On each side of a robot a distance sensor looks out through a U-shaped cut in a silver plastic band. Fill that cut, hold the sensor, and let the surface dip in toward a camera window directly above. 120 a year, two per robot.

Use y outward from the robot's middle, x across, z above the floor. The band's wall is 3 mm thick and leans in by 3°; its outer face is at y 257.4 at z 403 and, before its top edge is rounded to a radius of 4 mm, 255.9 at z 432. The cut is 98 wide, from z 403 up through the band's top at z 432, with lower corners of radius 22. Behind the wall, the band's top flange has its underside at z 429.

The sensor's nose is 46.8 × 5.8 mm with round ends and 11 mm long, centred at z 419. Its body, 51 × 10 mm, needs a flat seat at y 238. There is no load beyond a hand's touch.

Two curved, painted pieces per robot do not pay for a mould, so I print them in ABS, then sand and paint them silver. The flat back at y 238 is both the print bed's face and the sensor's seat.

The front part fills the cut with 0.2 mm of play and follows the band's leaning skin. Its top edge is rounded to a radius of 4 mm, like the band's: left sharp, it would stand up to 1.5 mm proud of the band in two tips beside the scoop. A lap 7 mm wider than the cut lies behind the wall and is bonded there, so the glue stays out of sight. The lap ends at z 427, 2 mm under the flange.

The visible face is a scoop with sloping sides. Its floor is upright at y 250.9, 5 mm behind the skin at the top, and it stays open upward toward the camera window.

The slot measures 47.3 × 6.3 mm, which leaves room for paint and scatter round the nose. It is 12.9 mm deep, so the nose ends about 2 mm behind the scoop's floor.

CAD program (CadQuery, mm):

```python
"""Side bezel."""

import math
import cadquery as cq

WALL = 3
TAPER = 3
BAND_Z = 334
WAIST_Z = 432
DOOR_Z = 520
TOP_Z = 1000
BODY_HALF, BODY_CORNER, CORNER_SHRINK = 261, 102, 0.02  # at the foot of the band
BAND_EDGE_R = 4  # the band's top edge, which the bezel carries on
WINDOW_W = 98
SCOOP_R = 22
SCOOP_DEEP = 5
SIDE_SCOOP_Z = 403
BEZEL_BACK, BEZEL_LAP = 238, 7
RANGE_SLOT, RANGE_Z = (47, 6), 419
NOSE_ROOM = 0.3  # the slot is so much larger than RANGE_SLOT each way, for paint and scatter
SHELF_TOP = WAIST_Z - WALL
LEAN = math.tan(math.radians(TAPER))


def half(z):
    return BODY_HALF - (z - BAND_Z) * LEAN


def corner(z):
    return BODY_CORNER - (z - BAND_Z) * CORNER_SHRINK


def square(half_width, radius):
    return cq.Sketch().rect(2 * half_width, 2 * half_width).vertices().fillet(radius)


def nose_opening(size, at):
    """The nose is bonded on the opening's floor; the room lies above and beside it."""
    return (
        cq.Workplane("XZ")
        .center(at[0], at[1] + NOSE_ROOM / 2)
        .slot2D(size[0] + NOSE_ROOM, size[1] + NOSE_ROOM)
        .extrude(2 * TOP_Z, both=True)
    )


def tower(low, high, inset=0):
    """The tapering body between two heights, inset from its skin."""
    return (
        cq.Workplane("XY")
        .placeSketch(
            *[
                square(half(z) - inset, corner(z) - inset).moved(cq.Location(cq.Vector(0, 0, z)))
                for z in (low, high)
            ]
        )
        .loft(ruled=True)
    )


def scoop(low, grow, y, high=WAIST_Z + 12):
    """The U that a bezel fills in the band, drawn for the XZ plane and set at y."""
    bottom = low - grow
    return (
        cq.Sketch()
        .push([(0, (bottom + high) / 2)])
        .rect(WINDOW_W + 2 * grow, high - bottom)
        .reset()
        .vertices("<Y")
        .fillet(SCOOP_R + grow)
        .moved(cq.Location(cq.Vector(0, 0, -y)))
    )


def bezel(low):
    """A scoop in the band, with a lap that is bonded behind the wall."""
    lap = (
        cq.Workplane("XZ")
        .placeSketch(scoop(low, BEZEL_LAP, BEZEL_BACK, SHELF_TOP - 2))
        .extrude(-30)
        .intersect(tower(BAND_Z, DOOR_Z, WALL))
    )
    band = tower(BAND_Z, WAIST_Z).edges(">Z").fillet(BAND_EDGE_R)
    hollow = (
        cq.Workplane("XZ")
        .placeSketch(
            scoop(low, 2, half(low) + 3),
            scoop(low, -6, half(WAIST_Z) - SCOOP_DEEP),
        )
        .loft()
    )
    return (
        cq.Workplane("XZ")
        .placeSketch(scoop(low, -0.2, BEZEL_BACK, WAIST_Z))
        .extrude(-30)
        .intersect(band)
        .union(lap)
        .cut(hollow)
    )


result = bezel(SIDE_SCOOP_Z).cut(nose_opening(RANGE_SLOT, (0, RANGE_Z)))
```
